Twenty times a year we need the bracket that joins a rail car's box girder to its side skirt, beside a front wheel, and helps carry the car on a jack. Measure outward from the girder's web and down from the floor's underside. The skirt's inner face is at 353 and ends 278 down. A reinforcing plate 40 thick covers the web from 348 down. A jacking pad 100 × 150 × 40 sits in the corner between bracket and web, its underside 338 down; a 20 t jack pushes up at its middle, 75 out. A load cell's lead in a 40 mm bush passes through at 130 out and 78 down. Nothing may hang lower than 570 down.

A flat plate across the gap does both jobs, so it is laser-cut from 16 mm S355 and welded to web, floor and skirt.

The root has to pass the reinforcing plate. It meets the web down to 338, steps out 40, and carries on down that plate's face to 438. The lower edge runs level to 230 out, then rises to the end of the skirt.

If the bracket took the whole jack alone, 196 kN at 75 would give 14.7 kN m on a root 313 deep, after its cut corner. That is 56 MPa in bending and 39 MPa in shear.

Both upper corners are cut back 25 to clear the long welds under the floor. The 40 hole takes the lead's bush.

CAD program (FreeCAD, mm):

```python
"""Front outrigger. Its root steps over the doubler, the web's reinforcing plate.
x runs outward from the car's middle, and y up from the lowest point of the wheels' flanges:
the girder's web is at x = 1490, and the floor's underside at y = 678."""

import FreeCAD as App
import Part
from FreeCAD import Vector

WIDTH = 3750
RAIL_Y = 1290
SKIN_T = 12
WEB_T = 16
SNIPE = 25  # cut corner that clears a weld
SKIRT_Z = 400
FLOOR_Z = 690
WEB_Z1 = FLOOR_Z - SKIN_T
SKIRT_Y = WIDTH / 2 - 20 - SKIN_T
GIRDER_W = 400
OUTER_Y = RAIL_Y + GIRDER_W / 2
OUTRIGGER_KNEE = (1720, 240)
BRACKET_Z = 340
LEAD_Y = 1620
LEAD_Z = 600
LEAD_HOLE = 40
DOUBLER_T = 40


def holes(plate, d, points):
    """Round holes through the plate; a tapped one has its thread's diameter."""
    return plate.cut([Part.makeCylinder(d / 2, t + 2, Vector(x, y, -1)) for x, y in points])


underside = [(OUTER_Y, BRACKET_Z), (OUTER_Y + DOUBLER_T, BRACKET_Z), (OUTER_Y + DOUBLER_T, OUTRIGGER_KNEE[1]), OUTRIGGER_KNEE]
t = WEB_T

outline = [*underside, (SKIRT_Y, SKIRT_Z), (SKIRT_Y, WEB_Z1 - SNIPE), (SKIRT_Y - SNIPE, WEB_Z1), (OUTER_Y + SNIPE, WEB_Z1), (OUTER_Y, WEB_Z1 - SNIPE)]
profile = Part.makePolygon([Vector(x, y, 0) for x, y in outline + outline[:1]])
plate = Part.Face(profile).extrude(Vector(0, 0, t))
plate = holes(plate, LEAD_HOLE, [(LEAD_Y, LEAD_Z)])

result = plate
Part.show(result)
```
